A 5.2 kg battery stands low in a survey boat and gets lifted out daily. Design what it stands in. When the boat hits a stone it stops at 27 m/s², and the battery then pushes sideways with 140 N.

Datum: the battery's centre, on the plane your part rests on; x forward. The battery is 134 mm square and stands on a 6 mm rubber mat. Below you is a plastic support, 40 mm wide in x and centred at x -4, with pilot holes for 4.2 mm tapping screws at x -16 and 8, y ±52. Two small rests carry you at x -62, y ±40. Two straps 25 mm wide pass under you at x ±38 and over the battery.

It goes in through a round opening of 202 mm. Salt water may drip in. We build 120 boats a year.

At 120 a year this is a sheet job: 2 mm 5052 aluminium, laser-cut, with four edges bent up, then anodised against salt drips.

Inside it measures 138 mm, which gives the battery 2 mm of play each way so that it drops in easily. The edges stand 13 mm high and stop the battery sliding, while the straps hold it down. Each edge is 122 mm long. The corners are left open, so the bends don't run into each other and water drains. Across its corners the tray measures about 187 mm and passes the 202 mm opening.

If one edge takes the whole 140 N at its top, 11 mm above the floor, it sees 140 × 11 / (122 × 2² / 6) = 19 MPa, a tenth of the metal's yield.

Four 4.5 mm holes match the support. The underside is flat, so the straps lie against it.

The model, in build123d:

```python
"""Battery tray."""

from build123d import *

CLEAR = {3: 3.4, 4: 4.5, 5: 5.5}
BEARER_HOLES = [(x, y) for x in (-12, 12) for y in (-52, 52)]
BATTERY_BEARER_X = 715
BATTERY_SIZE = (134, 134, 145)
BATTERY_X = 719
TRAY_T = 2
TRAY_H = 13
TRAY_PLAY = 2
BASE = (Align.CENTER, Align.CENTER, Align.MIN)


def outline(corners, plane=Plane.XY, grow=0):
    """A closed outline through (u, v) or (u, v, corner radius)."""
    with BuildSketch(plane) as sketch:
        Polygon(*(c[:2] for c in corners), align=None)
        for corner in corners:
            if len(corner) > 2 and corner[2]:
                fillet(sketch.vertices().sort_by_distance((*corner[:2], 0))[0], corner[2])
        if grow:
            offset(amount=grow, kind=Kind.INTERSECTION)
    return sketch.sketch


def bore(points, diameter, low, high, plane=Plane.XY):
    """Cuts upright holes from low to high in the piece that is being built."""
    with Locations(*(plane.location * Pos(x, y, low) for x, y in points)):
        Cylinder(diameter / 2, high - low, align=BASE, mode=Mode.SUBTRACT)


BATTERY_HOLES = [(BATTERY_BEARER_X + x - BATTERY_X, y) for x, y in BEARER_HOLES]
TRAY_IN = (BATTERY_SIZE[0] + 2 * TRAY_PLAY, BATTERY_SIZE[1] + 2 * TRAY_PLAY)
TRAY_RELIEF = 8

with BuildPart() as tray:
    for plane, inside, across in ((Plane.XZ, *TRAY_IN), (Plane.YZ, *TRAY_IN[::-1])):
        half = [(inside / 2, TRAY_T, TRAY_T), (inside / 2, TRAY_H, 0), (inside / 2 + TRAY_T, TRAY_H, 0), (inside / 2 + TRAY_T, 0, 2 * TRAY_T)]
        extrude(outline(half + [(-u, z, r) for u, z, r in half[::-1]], plane), across / 2 - TRAY_RELIEF, both=True)
    bore(BATTERY_HOLES, CLEAR[4], 0, TRAY_T)

result = tray.part
```
